The robot's control box needs its rear wall, which also carries the cooling fan. Datum: the floor plate's top, the box's centreline and the wall's outer face.

The lid is a separate hood, 278 wide and 146 high inside, that drops over the wall and ends flush with its outer face. The floor has M4 threads at 118 either side of centre, 13 in from the outer face, and is free for 21 mm inward; electronics stand beyond that. The fan is 80 × 80 × 15, weighs 60 g, has M4 threads on a 71.5 square and sits inside with its centre 90 above the floor. Air must pass, fingers must not.

The wall has to come out with its fan from behind for service. It sees indoor dust and the jolts of driving. Quantity: 100 a year.

A wall with one foot is a single bend, so it is cut by laser from 2 mm 5052 sheet, which folds at a 2 mm inside radius without cracking, and powder coated.

It is 276 wide and 145 high, 1 mm clear of the hood at each side and on top. The foot turns inward by 20, inside the free 21, and has two 4.5 holes over the floor's threads. With the hood off, those two screws out and the fan's lead undone, wall and fan draw off backward together.

The fan sits behind eight upright slots, 64 × 5 at 8 mm pitch, cut in the same pass as the outline. They open about 25 cm², and at 5 mm wide they stop a 12 mm test finger. The bars between them are 3 mm. Four 4.5 holes on the 71.5 square take the fan's screws outside the slotted field.

The model, in FreeCAD:

```python
"""Box back, drawn in the robot's frame: the floor plate's top is z = 260, the box's centreline x = 0 and the wall's outer face y = 318; inward is -y."""

import math
import FreeCAD as App
import Part
from FreeCAD import Vector

Y, Z = Vector(0, 1, 0), Vector(0, 0, 1)
SIDES = (1, -1)
CLEAR = {2: 2.4, 2.5: 2.9, 3: 3.4, 4: 4.5, 5: 5.5, 6: 6.6, 8: 9}  # ISO 273, medium
DECK_Z, FOOT_T = 250, 10
FOOT_Z = DECK_Z + FOOT_T
SHEET_T = 2
SHEET_R = 2
BOX_HALF, BOX_Y, BOX_H, BOX_FLANGE = 141, (43, 318), 146, 18
BOX_END_SCREWS, BOX_END_IN = 118, 13
FAN_HOLES = 71.5
FAN_AT = (0, 90)


def drillings(spots, along, d, depth):
    """Like holes."""
    return [Part.makeCylinder(d / 2, depth + 0.6, Vector(spot) - along * 0.3, along) for spot in spots]


def sheet_section(x):
    """The section of the bent sheet, in the plane at x."""
    y, z = BOX_Y[1], FOOT_Z
    edge, top = y - BOX_FLANGE - 2, z + BOX_H - 1
    outer = SHEET_R + SHEET_T
    cy, cz = y - outer, z + outer  # the bend's centre

    def bend(radius):
        k = radius * math.sqrt(0.5)
        return Part.Arc(Vector(x, cy, cz - radius), Vector(x, cy + k, cz - k), Vector(x, cy + radius, cz)).toShape()

    def line(a, b):
        return Part.LineSegment(Vector(x, *a), Vector(x, *b)).toShape()

    return Part.Face(Part.Wire([
        line((edge, z), (cy, z)),
        bend(outer),
        line((y, cz), (y, top)),
        line((y, top), (y - SHEET_T, top)),
        line((y - SHEET_T, top), (y - SHEET_T, cz)),
        bend(SHEET_R),
        line((cy, z + SHEET_T), (edge, z + SHEET_T)),
        line((edge, z + SHEET_T), (edge, z)),
    ]))


def slot(x, z, length, width):
    """A cutter for an upright slot through the wall, centred on (x, z)."""
    r, h, y = width / 2, (length - width) / 2, BOX_Y[1] + 0.3
    a, b = Vector(x + r, y, z - h), Vector(x + r, y, z + h)
    c, d = Vector(x - r, y, z + h), Vector(x - r, y, z - h)
    wire = Part.Wire([
        Part.LineSegment(a, b).toShape(),
        Part.Arc(b, Vector(x, y, z + h + r), c).toShape(),
        Part.LineSegment(c, d).toShape(),
        Part.Arc(d, Vector(x, y, z - h - r), a).toShape(),
    ])
    return Part.Face(wire).extrude(-Y * (SHEET_T + 0.6))


def box_end_holes(end):
    y = BOX_Y[end] + BOX_END_IN * (1 - 2 * end)
    return drillings([(s * BOX_END_SCREWS, y, FOOT_Z + SHEET_T) for s in SIDES], -Z, CLEAR[4], SHEET_T)


def fan_holes():
    return drillings([(FAN_AT[0] + a * FAN_HOLES / 2, BOX_Y[1], FOOT_Z + FAN_AT[1] + b * FAN_HOLES / 2) for a in SIDES for b in SIDES], -Y, CLEAR[4], SHEET_T)


half = BOX_HALF - SHEET_T - 1
wall = sheet_section(-half).extrude(Vector(2 * half, 0, 0))
slots = [slot(FAN_AT[0] + (i - 3.5) * 8, FOOT_Z + FAN_AT[1], 64, 5) for i in range(8)]
wall = wall.cut(slots + box_end_holes(1) + fan_holes())

result = wall
Part.show(result)
```
